The shoulder hub of a hand-guided lifting arm is a vertical bearing drum, held to a plate on the end of a fixed beam. This part is the lower tie between drum and plate. Datum: the drum's axis, with the beam toward +y.

- Fit round the drum's 100 mm spigot and be welded to it.
- Reach the hub plate, whose face stands 98 mm from the axis, and be welded to it.
- Carry two upright webs, 6 mm thick, whose inner faces are 34 mm either side of the centre line.
- With a like tie about 107 mm above, carry a tilting moment of 1.5 kN m.
- Guide a 10 mm parking pin, 88 mm from the axis, into the arm below. The arm is to park to the left, to the right and straight out.
- Indoor use with knocks; 120 a year.

The moment becomes a push and pull of 1.5 kN m / 0.107 m = 14 kN in the two ties. A flat plate takes that in its own plane, so I laser-cut it from 10 mm S355, which welds well and needs no tooling.

The front is a 210 mm disc. It leaves 11.5 mm of steel outside the three 11 mm parking holes, which sit at 0, 180 and 270 degrees. Behind y = 24 mm the disc is cut away, and a 116 mm wide tongue runs back to the hub plate. The tongue is wide enough to stand both webs on. The cut corners are rounded to 14 mm.

The narrowest steel on the load's way to the hub plate is between the drum hole and the inner corners at the root of the tongue: 2 x 12.6 mm x 10 mm = 252 mm². Even if all 14 kN passed there, it would see 56 MPa. That is with the arm straight out. With the arm to the left or right, the 14 kN acts across the tongue. The same steel then sees 56 MPa in shear, which counts as 56 MPa x 1.73 = 97 MPa in tension. At the hub plate the tongue is bent by 14 kN x 98 mm = 1.37 kN m, and sees 1.37 kN m / (10 mm x (116 mm)² / 6) = 61 MPa, even with no help from the webs. S355 yields at 355 MPa, so both places hold. The hole is 100.4 mm, so the disc drops over the spigot before welding.

CAD program (CadQuery, mm):

```python
"""Lower disc."""

from math import cos, radians, sin, sqrt
import cadquery as cq

WELD_PLAY = 0.4  # of a piece that is welded into a hole or slot
HUB_BACK = 98
DISC_D, DISC_T, DISC_BACK, DISC_TONGUE, DISC_CORNER_R = 210, 10, 24, 116, 14
PARK_R = 88
PARK_HOLE_D = 11
PARK_ANGLES = (0, 180, 270)
DRUM_SPIGOT_D = 100


def polar(r, angle):
    return r * cos(radians(angle)), r * sin(radians(angle))


corner_x = sqrt((DISC_D / 2) ** 2 - DISC_BACK**2)

tongue = (
    cq.Workplane("XY")
    .center(0, HUB_BACK / 2)
    .rect(DISC_TONGUE, HUB_BACK)
    .extrude(DISC_T)
)

disc = (
    cq.Workplane("XY")
    .moveTo(-corner_x, DISC_BACK)
    .threePointArc((0, -DISC_D / 2), (corner_x, DISC_BACK))
    .close()
    .extrude(DISC_T)
    .edges("|Z")
    .fillet(DISC_CORNER_R)
    .union(tongue)
    .faces(">Z")
    .workplane(origin=(0, 0, DISC_T))
    .hole(DRUM_SPIGOT_D + WELD_PLAY)
    .faces(">Z")
    .workplane(origin=(0, 0, DISC_T))
    .pushPoints([polar(PARK_R, angle) for angle in PARK_ANGLES])
    .hole(PARK_HOLE_D)
)

result = disc
```
